A flat rail carrying two grippers runs parallel to a frame post, with 8 mm between their faces. A split clamp joins them, and this is the half on the screw-head side.

Both rails have 45° dovetails 2.5 mm high on a common centreline: 12.5 mm over the tips on the post, 17.5 mm on the flat rail. The other half mirrors the grip from the far side, ends 0.4 mm short of the centreline, and has M4 threads midway between the rails, 7 mm above and below the clamp's middle. The screws are M4 × 25, tightened to 1.2 N m.

About 0.9 kg hangs on the flat rail, 50 mm out from the clamp's middle, and sees up to 4 g along the rails. Apart from the screw heads, nothing may stand out past the flat rail's edge, 15 mm from the centreline. The tool is built 20 times a year.

The load is 0.9 × 4 × 9.81 = 35 N along the rails, and 35 × 50 mm = 1.8 N m trying to tilt the flat rail.

I make the half 26 mm long, so the tilt becomes about 70 N at its ends. Two M4 screws at 1.2 N m pull some 3,000 N together, 1,500 N on each rail. The 45° flanks wedge, so each is pressed with 1,500 / (sin 45° + 0.15 × cos 45°) = 1,840 N. At friction 0.15 on both flanks, that holds 550 N against sliding.

The section has a wide jaw on one side and a narrow one on the other, each reaching 2.2 mm down its flank and so clear of the rail's floor. It stops 0.4 mm short of the centreline; the 0.8 mm slit lets the screws close fully on the rails. The outer face lies flush with the flat rail's edge, and the screws pass through 4.5 mm holes.

Stresses are low, so 6061-T6 is enough. It is milled, since the section is constant and the run small.

The model, in OpenSCAD:

```openscad
// Rail clamp, the half on the screw-head side.
//
// The origin is the clamp's middle, on the rails' common centreline. X points to
// the screw heads, Y up along the rails, and Z to the flat rail.

$fn = 96;
eps = 0.01;

CLEAR = 4.5;
RAIL_W = 12.5;
WIDE_W = 17.5;
RAIL_TIP = 0.5;
MARK_H = 0.25;
JAW_H = 2.2;
JAW_LAND = 0.3;
GAP = 8;  // between two rails that one clamp joins
SLIT = 0.8;
REAR_W = 30;
RAIL_CLAMP_L = 26;
RAIL_CLAMP_SCREWS = [-7, 7];

// The fine groove through the screws, up a clamp's outer face.
function screw_line(x, z) = [[x, z - MARK_H], [x - MARK_H, z], [x, z + MARK_H]];

function jaw_root(width) = width / 2 + RAIL_TIP;

function jaw_lip(width) = jaw_root(width) - JAW_H + JAW_LAND;

// A jaw's inner face, from the rail's face to the jaw's tip.
function jaw(width) = [
    [jaw_root(width), 0],
    [jaw_lip(width), JAW_LAND - JAW_H],
    [jaw_lip(width), -JAW_H]
];

// One rail's side of the section, from the slit to the outer face.
function rail_side(width) = concat([[SLIT / 2, 0]], jaw(width), [[REAR_W / 2, -JAW_H]]);

module rail_clamp_holes() {
    for (y = RAIL_CLAMP_SCREWS)
        translate([SLIT / 2 - eps, y, 0])
            rotate([0, 90, 0])
                cylinder(d = CLEAR, h = (REAR_W - SLIT) / 2 + 2 * eps);
}

// The flat rail lies on the +Z side.
module rail_clamp_section() {
    above = [for (p = rail_side(WIDE_W)) [p[0], GAP / 2 - p[1]]];
    below = [for (p = rail_side(RAIL_W)) [p[0], p[1] - GAP / 2]];
    polygon(concat(
        below,
        screw_line(REAR_W / 2, 0),
        [for (i = [len(above) - 1 : -1 : 0]) above[i]]
    ));
}

difference() {
    rotate([90, 0, 0])
        linear_extrude(height = RAIL_CLAMP_L, center = true)
            rail_clamp_section();
    rail_clamp_holes();
}
```
